- Closes the service opening in the back of a machine's electrical cabinet. It comes off for wiring and repair.
- Opening: 440 mm wide, 180 mm high, with 8 mm corners, in a flat steel panel.
- From the opening's centre, M4 threads in the panel at 0 and ±230 mm across, each at ±100 mm up.
- A soft foam strip, 20 mm wide and 2 mm thick, lies round the opening and is to be squeezed to 1.5 mm.
- Load: the gasket's pressure, and handling.
- Chipboard dust outside, live switchgear inside.
- 300 a year.

A flat sheet is enough, because the foam takes up small errors and the cover carries nothing. I cut it by laser from 1.52 mm S235 and coat it. At about 1.3 kg, one hand can hold it while the screws go in.

It measures 480 × 220 mm and so laps the opening by 20 mm all round, the full width of the foam. The six screw holes run along the middle of that lap, 10 mm from the opening and 10 mm from the cover's edge, so each screw presses the foam evenly on both sides. The middle pair halves the long sides to 230 mm between screws; with corner screws only, the sheet could bow off the gasket there.

The holes are 4.5 mm for M4, and the corners are rounded to 8 mm for the hands that carry it.

The part in OpenSCAD (millimetres):

```openscad
// Rear cover.

$fn = 96;

HATCH_T = 1.52;
OPENING_CORNER = 8;
HATCH_W = 440;
HATCH_H = 180;
HATCH_LAP = 20;
HATCH_SCREWS = [
    for (a = [-1, 0, 1], b = [-1, 1])
        [a * (HATCH_W + HATCH_LAP) / 2, b * (HATCH_H + HATCH_LAP) / 2]
];
CLEAR_M4 = 4.5;

module pierce(d, points) {
    difference() {
        children();
        for (p = points)
            translate(p) circle(d = d);
    }
}

module hatch_outline() {
    pierce(CLEAR_M4, HATCH_SCREWS)
        offset(r = OPENING_CORNER)
            square([HATCH_W + 2 * HATCH_LAP - 2 * OPENING_CORNER,
                    HATCH_H + 2 * HATCH_LAP - 2 * OPENING_CORNER], center = true);
}

module cover() {
    rotate([90, 0, 90])
        linear_extrude(height = HATCH_T)
            hatch_outline();
}

cover();
```
